This rack slides in a 32 mm bore and swings a gear to and fro. Datum: middle of its length on the bore's axis, gear axis 50 mm to the left, z up; mm.
- Gear: module 1.25, 60 teeth, 20 degrees, face from z −8.5 to +2.5.
- Above the gear, from z +4, an index ring of radius 42 turns on the same axis and must clear the rack.
- Travel: 39.4 in all, symmetrical about the gear.
- A piston is pushed on at each end. Its 20 mm cup starts 44 from the datum and is 7.5 deep; an O-ring 17.5 x 1.5 seals it, centred at 48.
- A damper cartridge, 14 x 67, lies inside, its face 51.3 from the datum at the front end.
- Force: 640 N at 8 bar, 40 cycles a minute, greased.
- 300 a year.

Everything here is round except the toothed side, so I turn the rack from 42CrMo4, mill the flat and the teeth, and nitride it for wear. The body is 31.7 mm across, clear of the bore, because the pistons do the guiding.

The gear's pitch line lies 12.5 mm from the axis. A flat at 13.75 mm makes the tooth tips and leaves the gaps open at both sides for the cutter. Nineteen gaps span 70.7 mm, enough for the travel and the teeth in mesh. Over about 10 mm of face, 640 N gives roughly 110 N/mm² at the tooth root.

A step from z +3.5 upward, cut in to 7.5 mm from the axis, clears the index ring by 0.5 mm. At its corner only 1.3 mm remain to the damper's bore, which is the thinnest wall.

The spigots are 19.85 mm across and end 0.2 mm short of the cups' floors, so the pistons seat on the shoulders.

The model, in CadQuery:

```python
"""Rack. Here z runs along it to the front end, x to the right, away from the gear, and y is up: the brief's z."""

from math import pi, radians, tan
import cadquery as cq

SEAL_W = 2
SEAL_DEEP = 2.5

MODULE = 1.25
TEETH = 60
PITCH_R = MODULE * TEETH / 2
RACK_X = 50
BORE = 32
RACK_END, RACK_D, RACK_GAPS = 44, BORE - 0.3, 19
RACK_LINE = PITCH_R - RACK_X  # the pitch line, from the rack's axis
RACK_RELIEF, RELIEF_RUN, RELIEF_D = (-7.5, 3.5), 68, 16  # corner, length and round ends of the step that clears the index ring
CUP_D, SPIGOT_END, SPIGOT_SEAL = 20, 51.3, 48
SPIGOT_D = CUP_D - 0.15
CHAMFER = 0.5
DAMPER_D = 14
DAMPER_L = 67

tip, depth = RACK_LINE - MODULE, 2.25 * MODULE

# Round body with a spigot at each end
spigots = cq.Workplane("XY").cylinder(2 * SPIGOT_END, SPIGOT_D / 2).edges("%CIRCLE").chamfer(CHAMFER)
body = (
    cq.Workplane("XY")
    .cylinder(2 * RACK_END, RACK_D / 2)
    .edges("%CIRCLE")
    .chamfer(CHAMFER)
    .union(spigots)
)

# Seal grooves
for s in (1, -1):
    groove = (
        cq.Workplane("XY", origin=(0, 0, s * SPIGOT_SEAL - SEAL_W / 2))
        .circle(CUP_D / 2 + 1)
        .circle((CUP_D - SEAL_DEEP) / 2)
        .extrude(SEAL_W)
    )
    body = body.cut(groove)

# Damper bore
damper = cq.Workplane("XY", origin=(0, 0, SPIGOT_END)).circle(DAMPER_D / 2).extrude(-DAMPER_L)

# Flat at the tooth tips
flat = cq.Workplane("XY", origin=(-BORE, -BORE, -RACK_END)).box(
    tip + BORE, 2 * BORE, 2 * RACK_END, centered=False
)

# Step that clears the index ring
relief = (
    cq.Workplane("XZ", origin=(RACK_RELIEF[0] - RELIEF_D / 2, RACK_RELIEF[1], 0))
    .slot2D(RELIEF_RUN + RELIEF_D, RELIEF_D, 90)
    .extrude(-BORE)
)

# Tooth gaps
gap = cq.Sketch().rarray(1, pi * MODULE, 1, RACK_GAPS).trapezoid(
    MODULE * (pi / 2 + 2 * tan(radians(20))), depth, 70, angle=-90
)
gaps = cq.Workplane("XZ", origin=(tip + depth / 2, 0, 0)).placeSketch(gap).extrude(BORE, both=True)

result = body.cut(damper).cut(flat).cut(relief).cut(gaps)
```
